Four posts carry the light roof that guards a cleanroom robot. This one stands at a front corner, and 240 are needed a year. From the middle of its lower end, the upper end is 535 mm higher and 51.5 mm further forward. Plugs 6.9 mm across and 12 mm long are welded into both ends; their collars are 13 mm across. The robot's turning axis is 275 mm to the side and 200.5 mm behind the lower end. Above a height of 79 mm, everything within 351 mm of that axis is swept by the arm. A push against the roof can load the post's top with 55 N in any direction, 582 mm above the lower end.

A straight post above the foot would stand 334 mm from the axis, inside the swept circle. The post therefore has to step forward by 51.5 mm before the arm's level, and a bent tube does this in one piece.

The crank lies between 39 and 93 mm, with two bends of 30 mm radius on the middle line. At 79 mm the tube already clears the circle by about 5 mm, and higher up by 15. Below the first bend 27 mm stay straight, so the plug fits in.

The tube is 304, cold-drawn, 13 mm outside with a 3 mm wall. That gives the 7 mm bore for the plugs and a section modulus of 198 mm³: 55 N x 582 mm / 198 mm³ = 162 MPa, below the 205 MPa yield of annealed 304. It is polished after welding.

The part in CadQuery (millimetres):

```python
"""Front post."""

import math

import cadquery as cq

FRONT_Y = -213
REAR_Y = 120
DECK_Z = 288
GUARD_Y = 252
OUTRIGGER_D = 25
OUTRIGGER_H = 35
OUTRIGGER_YS = (FRONT_Y + OUTRIGGER_D / 2, REAR_Y - OUTRIGGER_D / 2)
OUTRIGGER_TOP = DECK_Z + OUTRIGGER_H
TUBE_D = 13
TUBE_WALL = 3
TUBE_BEND = 30
LUG_T = 2
FOOT_COLLAR = 4
TUBE_Z, TUBE_TOP = OUTRIGGER_TOP + LUG_T + FOOT_COLLAR, 864
FRONT_CRANK = (368, 422)


def post_path(offset, crank):
    low, high = crank[0] - TUBE_Z, crank[1] - TUBE_Z
    turn = math.atan2(offset, high - low)
    setback = TUBE_BEND * math.tan(abs(turn) / 2)
    dy, dz = setback * math.sin(turn), setback * math.cos(turn)
    return (
        cq.Workplane("YZ")
        .moveTo(0, 0)
        .lineTo(0, low - setback)
        .tangentArcPoint((dy, low + dz), relative=False)
        .lineTo(offset - dy, high - dz)
        .tangentArcPoint((offset, high + setback), relative=False)
        .lineTo(offset, TUBE_TOP - TUBE_Z)
    )


offset = -GUARD_Y - OUTRIGGER_YS[0]
crank = FRONT_CRANK

tube = (
    cq.Workplane("XY")
    .circle(TUBE_D / 2)
    .circle(TUBE_D / 2 - TUBE_WALL)
    .sweep(post_path(offset, crank))
)

result = tube
```
